- Holds the magnet of an outer-rotor fan motor and closes its magnetic path.
- Datum: the outer face of the cup's floor; mm aft.
- Magnet ring: bonded ferrite, 30.96 outside, 27 inside, from 3 to 21, glued in. Four poles, about 0.12 T mean in the air gap.
- Bush: its neck, 5 across, passes through the floor's centre and is staked.
- A plastic impeller hub, 35 across at the front, is moulded round the outside. It must not turn on the cup at 12 N·mm.
- Coils inside begin at 2.3, and the rotor may move 1 toward them in a knock.
- 5,000 rpm, warm and sometimes damp air.
- Quantity: 100,000 a year.

The path for the flux needs steel, and the shape suits drawing, so I take DC01 sheet, 0.8 mm thick: blanked, drawn, trimmed, pierced and zinc plated.

Half a pole is about 10.6 mm of arc, so the wall carries 10.6 × 0.12 / 0.8 = 1.6 T. At 0.6 mm it would be 2.1 T, and saturated.

The inside is 31.0 mm across, which leaves a thin film of glue round the magnet. The inner bend radius is 2.4 mm, three thicknesses, which draws without tearing. It also gives the magnet its stop, so no separate step is needed. The floor's inner face stays 1.5 mm from the coils, more than the 1 mm of travel.

Besides the 5 mm centre hole, the floor has four 3 mm holes at 9 mm radius. The impeller's plastic fills them and can't turn.

CAD program (CadQuery, mm):

```python
"""Rotor cup. Z runs aft; the outer face of the floor, the brief's datum, lies at z = 3."""

import cadquery as cq

CUP_Z, CUP_END, CUP_R, CUP_T, CUP_BEND = 3, 24, 16.3, 0.8, 2.4
KEYS, KEY_R, KEY_D = 4, 9, 3
BUSH_NECK = 5


def level(z):
    return cq.Workplane("XY", origin=(0, 0, z))


def cup_form(offset):
    """The room inside the rotor cup, grown by offset."""
    floor = CUP_Z + CUP_T - offset
    return (
        level(floor)
        .circle(CUP_R - CUP_T + offset)
        .extrude(CUP_END - floor)
        .faces("<Z")
        .edges()
        .fillet(CUP_BEND + offset)
    )


holes = (
    level(CUP_Z)
    .circle(BUSH_NECK / 2)
    .polarArray(KEY_R, 0, 360, KEYS)
    .circle(KEY_D / 2)
    .extrude(CUP_T)
)

result = cup_form(CUP_T).cut(cup_form(0)).cut(holes)
```
